Three charging strips on a robot's side need a carrier that keeps them apart and in line. Datum is the centre of its rear face, x along the strips.

Each brass strip is 124 x 12 x 11, at 24 pitch, and must stand at least 5 mm proud to meet the dock's brushes. M4 screws from behind hold it at x ±30, through brass sleeves 6 in diameter and 7 long that carry the current; a 6 x 1.5 O-ring seals each sleeve.

The carrier lies on a soft seal on thin sheet. Both have two windows, 24 x 60 at x ±28, for the strips' screws and leads. M3 nuts are in the sheet at x 0 and ±56, y ±12. Their button-head screws seat on headed steel sleeves, 6 in diameter with an 8 x 1 head, which reach 4 mm into the carrier.

28.7 V, 10 A, brushes sliding along x, water jets. 100 a year.

The carrier has to insulate, stay true when wet and shrug off knocks, and acetal does all three. It creeps under a steady clamp, though, so the metal sleeves take the screws' force, and the plastic bears only the soft seal's push.

I mill it from 12 mm plate, 132 x 68. Three grooves, 12.2 wide and 5.1 deep, run from end to end: the cutter passes straight through, water drains, and the strips can't turn. The strips stand 6 mm proud. A floor of 7 mm, just the length of their sleeves, leaves no margin: cut 0.05 thick, it takes the clamp off the sleeves and creeps. So the floor is 6.9 ±0.05 from the rear face, and the strips seat on the sleeves, 0.05 to 0.15 clear of the plastic. Ribs of 11.8 mm separate them.

Each current sleeve has a 6.1 hole with a 10 x 1.1 seat for its O-ring in the groove's floor, under the strip. The seat's bottom is 5.8 from the rear face, which leaves the 1.5 cord a height of 1.2. The fixing screws go into the ribs, in 8.5 counterbores 8 deep. Their heads end more than 5 mm below the face, away from brushes and strips.

The part in build123d (millimetres):

```python
"""Contact block. Comes off from outside with its strips, and their leads follow through the sheet's windows."""

from build123d import *

LIMITER_D = 6
CONTACT_SIZE = (132, 68, 12)
CONTACT_GROOVE = 5.1  # leaves a floor of 6.9, so that the strips seat on their 7 mm sleeves
STRIP_SIZE = (124, 12, 11)
STRIP_PITCH = 24
STRIP_ROWS = (-STRIP_PITCH, 0, STRIP_PITCH)
STRIP_SCREWS = (-30, 30)
STRIP_SEAL_SEAT = (10, 1.1)  # from the groove's floor; 1.2 from the strip
STRIP_SLEEVE = 6
LIMITER_SEAT = 4
LIMITER_HEAD = (8, 1)
CONTACT_SCREWS = [(x, s * STRIP_PITCH / 2) for x in (-56, 0, 56) for s in (-1, 1)]
ADD, CUT = Mode.ADD, Mode.SUBTRACT
UPRIGHT = (Align.CENTER, Align.CENTER, Align.MIN)
PX = (1, 0, 0)
PY = (0, 1, 0)
PZ = (0, 0, 1)


def facing(normal, points):
    """Places at the points, with their z along the normal."""
    return [Plane(p, x_dir=PY if normal[0] else PX, z_dir=normal).location for p in points]


def level(points, z, normal=PZ):
    return facing(normal, [(x, y, z) for x, y in points])


def disc(d, z0, z1, mode=ADD):
    with Locations((0, 0, z0)):
        Cylinder(d / 2, z1 - z0, align=UPRIGHT, mode=mode)


def bore(d, z0, z1):
    disc(d, z0, z1, CUT)


def block(x0, x1, y0, y1, z0, z1, mode=ADD):
    with Locations((x0, y0, z0)):
        Box(x1 - x0, y1 - y0, z1 - z0, align=Align.MIN, mode=mode)


def slab(length, width, radius, z0, z1, at=(0, 0), mode=ADD):
    """A rounded rectangle, extruded along z."""
    with BuildSketch(Plane.XY.offset(z0)) as outline:
        with Locations(at):
            RectangleRounded(length, width, radius)
    extrude(outline.sketch, z1 - z0, mode=mode)


def holes(places, d, depth):
    with Locations(*places):
        bore(d, -depth, 0)


STRIP_STUDS = [(x, z) for z in STRIP_ROWS for x in STRIP_SCREWS]

length, width, thick = CONTACT_SIZE
with BuildPart() as carrier:
    slab(length, width, 3, 0, thick)
    for y in STRIP_ROWS:
        block(-length, length, y - STRIP_SIZE[1] / 2 - 0.1, y + STRIP_SIZE[1] / 2 + 0.1, thick - CONTACT_GROOVE, thick, CUT)
    holes(level(STRIP_STUDS, thick), STRIP_SLEEVE + 0.1, thick)
    holes(level(STRIP_STUDS, thick - CONTACT_GROOVE), *STRIP_SEAL_SEAT)
    holes(level(CONTACT_SCREWS, thick), LIMITER_D + 0.1, thick)
    holes(level(CONTACT_SCREWS, thick), LIMITER_HEAD[0] + 0.5, thick - LIMITER_SEAT)

result = carrier.part
```
